- 800 a year, two in each palletizing robot. It closes the back of a shoulder reducer and carries the motor that drives it.
- Datum: the reducer's rear face, on its axis.
- Reducer: 370 mm across, with a 300 mm spigot 4 mm high and 24 holes for M12 on a 345 mm circle. The same bolts go on into the robot's frame. Between spigot and bolts, a 310 x 3 mm O-ring in the reducer's rear face seals against the plate.
- Motor: 30 kg, 174 mm square flange, 114.3 mm pilot, four M12 on a 200 mm circle. Its flange face must stand 35 mm from the datum.
- A link swings past 39 mm from the datum, as near as 129 mm to the axis, so nothing in its way may stand higher.
- The reducer is full of grease, which must stay in and be renewable.
- Peak motor torque: 80 N m.

Everything here is concentric, and the motor must line up with the reducer's input. A C45 ring is flame cut, then milled and bored on both sides.

- **Two levels:** a 324 mm boss, 35 mm thick, carries the motor. Outside it the rim is 21 mm thick, so the 12 mm heads of the ring bolts end at 33 mm, 6 mm below the passing link.
- **Spigot recess:** 300 mm across and 5 mm deep. It leaves 30 mm of metal under the motor.
- **Motor threads:** M12, 18 mm deep. With their tap drill they end nearly 7 mm above the recess, so they stay blind and no grease creeps out.
- **Seal:** a shallow recess round the pilot takes an O-ring, which the motor's flange squeezes.
- **Grease:** two M10 ports on opposite sides, one to fill and one to let old grease out. The nipple is 13 mm high and ends 48 mm from the datum, so the plate must be bolted on with both ports level with the axis: the link comes nearest above it.

The outside is painted.

CAD program (OpenSCAD, mm):

```openscad
// Motor plate.

$fn = 96;
LARGE_FN = 360;
eps = 0.01;

LEAD_IN = 1;
M12_PITCH = 1.75;
M12_CLEAR = 13.5;
MOTOR_PILOT = 114.3;
MOTOR_CIRCLE = 200;
MOTOR_SCREW = 12;
MOTOR_CORD = 2;
PILOT_HEIGHT = 5;
CASE_FLANGE_D = 370;
CASE_CIRCLE = 345;
CASE_BOLTS = 24;
CASE_SPIGOT = 300;
PLATE_SEAT = 235;
MOTOR_SEAT = 270;

PLATE_D = CASE_FLANGE_D;
PLATE_THICK = MOTOR_SEAT - PLATE_SEAT;
PLATE_BOSS = 324;
PLATE_RIM = 21;  // the levelling rod passes over the bolt heads on the rim
GREASE_CIRCLE = 250;
GREASE_D = 10;
SCREW_DEPTH = 18;

// Places children on a pitch circle.
module ring(diameter, count, start = 0) {
    for (k = [0 : count - 1])
        rotate([0, 0, start + 360 * k / count])
            translate([diameter / 2, 0, 0])
                children();
}

// The cutters below have their mouth at z = 0 and go down.
module drill(d, depth) {
    translate([0, 0, -depth])
        cylinder(d = d, h = depth + eps);
}

// A blind thread has three pitches of tap drill under it.
module blind_tap(d, depth, pitch) {
    drill(d, depth);
    drill(d - pitch, depth + 3 * pitch);
}

// A bore has a lead-in.
module bore(d, depth) {
    r = d / 2;
    rotate_extrude($fn = LARGE_FN)
        polygon([
            [0, eps],
            [r + LEAD_IN + eps, eps],
            [r, -LEAD_IN],
            [r, -depth],
            [0, -depth]
        ]);
}

// The room round a motor's pilot, in which its flange squeezes an O-ring by a fifth.
module motor_recess() {
    drill(MOTOR_PILOT + 2.65 * MOTOR_CORD, 0.8 * MOTOR_CORD, $fn = LARGE_FN);
}

difference() {
    union() {
        cylinder(d = PLATE_D, h = PLATE_RIM, $fn = LARGE_FN);
        cylinder(d = PLATE_BOSS, h = PLATE_THICK, $fn = LARGE_FN);
    }

    // ring bolts
    translate([0, 0, PLATE_RIM])
        ring(CASE_CIRCLE, CASE_BOLTS, 7.5)
            drill(M12_CLEAR, PLATE_RIM + 2);

    translate([0, 0, PLATE_THICK]) {
        // grease ports
        ring(GREASE_CIRCLE, 2, 90)
            drill(GREASE_D, PLATE_THICK - PILOT_HEIGHT + 2);

        // motor pilot
        bore(MOTOR_PILOT, PLATE_THICK + 2);

        // motor screws
        ring(MOTOR_CIRCLE, 4, 45)
            blind_tap(MOTOR_SCREW, SCREW_DEPTH, M12_PITCH);

        // O-ring recess
        motor_recess();
    }

    // reducer recess
    mirror([0, 0, 1])
        bore(CASE_SPIGOT, PILOT_HEIGHT);
}
```
